Design the housing of a robot's hollow shoulder drive; depths count back from the reducer's output face. The reducer's fixed ring is 190 mm across and ends at 50 mm; twelve M6 screws on a 178 mm circle come through it and go on into the link behind. On the same circle a 6 mm dowel stands 5 mm out of that link, midway between two screws, and two M3 keeper screws come through the ring a quarter turn to either side of the dowel. The link on the output is 210 mm across, turns against the housing and reaches back to 3 mm. Inside the reducer's hollow spline there is a room 112 mm wide. The shaft runs in ball bearings of 85 mm outside from 28 to 38 mm and 78 mm from 48 to 58 mm, with an 80 mm oil seal between. The motor's stator is 146 mm across, its stack runs from 65 to 89 mm, and the air gap is 0.4 mm. A 162 mm brake with three M4 screws on a 154 mm circle closes the back at 96 mm, where the link has a 194 mm register 3 mm deep. The drum may be 210 mm across. Peak torque is 1,070 N m; 50 a year.

A 0.4 mm air gap leaves little room for error between bearings and stator, so one turned piece holds them all. It is 6061-T6 bar: light, and quick to cut at 50 a year.

The front bearing sits in a 92 mm hub that reaches forward into the reducer's hollow spline. That uses 22 mm of length the reducer already takes. The reducer's seat and this bearing's bore are turned in one chucking, so they run true to each other.

Twelve clearance holes let the M6 screws clamp reducer, frame and link together. At 1,070 N m each carries 1,070 / (12 × 0.089) = 1.0 kN by friction; about 9 kN of preload at 0.15 gives 1.35 kN. Two M3 threads keep the reducer in place until then.

The outside is 204 mm, with a 7 mm wall round the reducer. A reamed 4 mm hole beside the stator's bore takes a round key, and a flute outside marks the joint's zero.

The model, in FreeCAD:

```python
"""Large frame."""

import math
import FreeCAD as App
import Part
from FreeCAD import Vector

PILOT = 3  # depth of the register between an actuator and a link
SPIGOT_PLAY = 0.15
RELIEF = 0.3
GEAR_PLAY = 0.02
END_FLOAT = 0.1
BOLT_ANGLES = range(15, 360, 30)
KEEPER_ANGLES = (0, 180)
BRAKE_ANGLES = (10, 130, 250)
FRAME_DOWEL_ANGLE = 90
MOTOR_PLUG_ANGLE = 320
STATOR_PIN_D, STATOR_PIN_IN, STATOR_PIN_ANGLE = 4, 15, MOTOR_PLUG_ANGLE - 150  # a round key between frame and stack, behind a tooth
MARK_W, MARK_L, MARK_DEPTH, MARK_ANGLE = 3.175, 15, 1.2, 270  # two marks meet at each joint's zero

# The output face is z = 0, and depths count backward from there
frame_d, frame_l = 204, 96
gear_d, gear_l = 190, 50
fixed_pcd, fixed_screw = 178, 6
output_d = 155
dowel = 6
wave_l, flange_l = 20, 7
front_d, rear_d, bearing_w = 85, 78, 10  # outside of the front and of the rear bearing
seal_d, seal_w = 80, 8  # between the reducer and the motor
stator_d, stack = 146, 24
brake_d, brake_screw = 162, 4

front_bearing = wave_l + flange_l + 1
rear_bearing = front_bearing + bearing_w + seal_w + 2
seal_back = rear_bearing - 1.5
motor_front = rear_bearing + bearing_w
stack_front = (motor_front + frame_l - stack) / 2
pin_pcd = stator_d + STATOR_PIN_D / 2
brake_pcd = (stator_d + brake_d) / 2
spigot_d = frame_d - 10

SEAT_RELIEF = 0.5
PITCH = {2.5: 0.45, 3: 0.5, 4: 0.7, 5: 0.8, 6: 1, 8: 1.25, 12: 1.75}
TAP_DRILL = {2.5: 2.05, 3: 2.5, 4: 3.3, 5: 4.2, 6: 5, 8: 6.8, 12: 10.2}
CLEAR = {2.5: 2.9, 3: 3.4, 4: 4.5, 5: 5.5, 6: 6.6, 8: 9, 12: 14}
UP, DOWN = Vector(0, 0, 1), Vector(0, 0, -1)


def polar(pcd, angle):
    return pcd / 2 * math.cos(math.radians(angle)), pcd / 2 * math.sin(math.radians(angle))


def bolt_circle(pcd, angles, z):
    return [Vector(*polar(pcd, a), z) for a in angles]


def contour(*points):
    """A half section in the XZ plane, from (diameter, z) or (diameter, z, chamfer)."""
    plain, out = [Vector(p[0] / 2, 0, p[1]) for p in points], []
    for k, (p, here) in enumerate(zip(points, plain)):
        beside = (plain[k - 1], plain[(k + 1) % len(plain)])
        out += [here + (other - here).normalize() * p[2] for other in beside] if len(p) > 2 else [here]
    return out


def turned(section):
    face = Part.Face(Part.makePolygon(section + section[:1]))
    return face.revolve(Vector(0, 0, 0), Vector(0, 0, 1), 360)


def drill(at, along, d, depth, kind="drill", blind=False):
    """Tools for like holes, from the points at which the tool enters. kind: drill, ream or tap."""
    steps = [(0, 0), (d, 0), (d, depth), (0, depth)]
    if blind and kind == "drill":
        steps[3] = (0, depth + 0.3 * d)
    elif blind:
        core, more = (TAP_DRILL[d], 2 * PITCH[d]) if kind == "tap" else (d - 0.2, 0.5)
        steps[3:] = [(core, depth), (core, depth + more), (0, depth + more + 0.3 * core)]
    tool = turned(contour(*steps))
    turn = App.Rotation(Vector(1, 0, 0), 180 if along.z < 0 else 0)
    return [tool.transformed(App.Placement(p, turn).toMatrix()) for p in at]


# A frame as turned: reducer pocket, hub with a shoulder for each bearing and for the oil seal, stator bore.
back, step = -frame_l, PILOT - frame_l + RELIEF
first, second = -front_bearing - bearing_w, END_FLOAT - rear_bearing
# The diameters of the frame's hub and of the inner edge of the reducer's seat.
hub_d, seat_d = front_d + 7, output_d - 8

frame = turned(contour(
    (gear_d + GEAR_PLAY, -PILOT - 1, 1), (frame_d, -PILOT - 1, 1), (frame_d, step, 1),
    (spigot_d - SPIGOT_PLAY, step), (spigot_d - SPIGOT_PLAY, back, 0.6),
    (stator_d, back, 0.5), (stator_d, -stack_front), (stator_d - 3, -stack_front), (stator_d - 3, -motor_front),
    (rear_d, -motor_front, 0.5), (rear_d, second), (rear_d - 4, second), (rear_d - 4, -seal_back),
    (seal_d, -seal_back), (seal_d, first, 0.4),
    (front_d, first), (front_d, -front_bearing, 0.5), (hub_d, -front_bearing),
    (hub_d, -gear_l - SEAT_RELIEF), (seat_d, -gear_l - SEAT_RELIEF), (seat_d, -gear_l),
    (gear_d + GEAR_PLAY, -gear_l)))

# A flute in the drum, that runs back from the plane of its end face.
mark_x, mark_y = polar(frame_d + MARK_W - 2 * MARK_DEPTH, MARK_ANGLE)
zero_mark = Part.makeCylinder(MARK_W / 2, MARK_L + 1, Vector(mark_x, mark_y, -PILOT - 1 - MARK_L))
frame = frame.cut(zero_mark)

# The stator's bore opens the side of the pin hole, and leaves it two thirds of the way round the pin.
stator_pin = drill(bolt_circle(pin_pcd, [STATOR_PIN_ANGLE], back), UP, STATOR_PIN_D, STATOR_PIN_IN, "ream", True)
keeper_screws = drill(bolt_circle(fixed_pcd, KEEPER_ANGLES, -gear_l), DOWN, 3, 10, "tap", True)
brake_screws = drill(bolt_circle(brake_pcd, BRAKE_ANGLES, back), UP, brake_screw, 8, "tap", True)
dowel_hole = drill(bolt_circle(fixed_pcd, [FRAME_DOWEL_ANGLE], back), UP, dowel + 0.2, dowel + 1, blind=True)
through_screws = drill(bolt_circle(fixed_pcd, BOLT_ANGLES, back), UP, CLEAR[fixed_screw], frame_l - gear_l)

for tool in stator_pin + keeper_screws + brake_screws + dowel_hole + through_screws:
    frame = frame.cut(tool)

result = frame.removeSplitter()
Part.show(result)
```
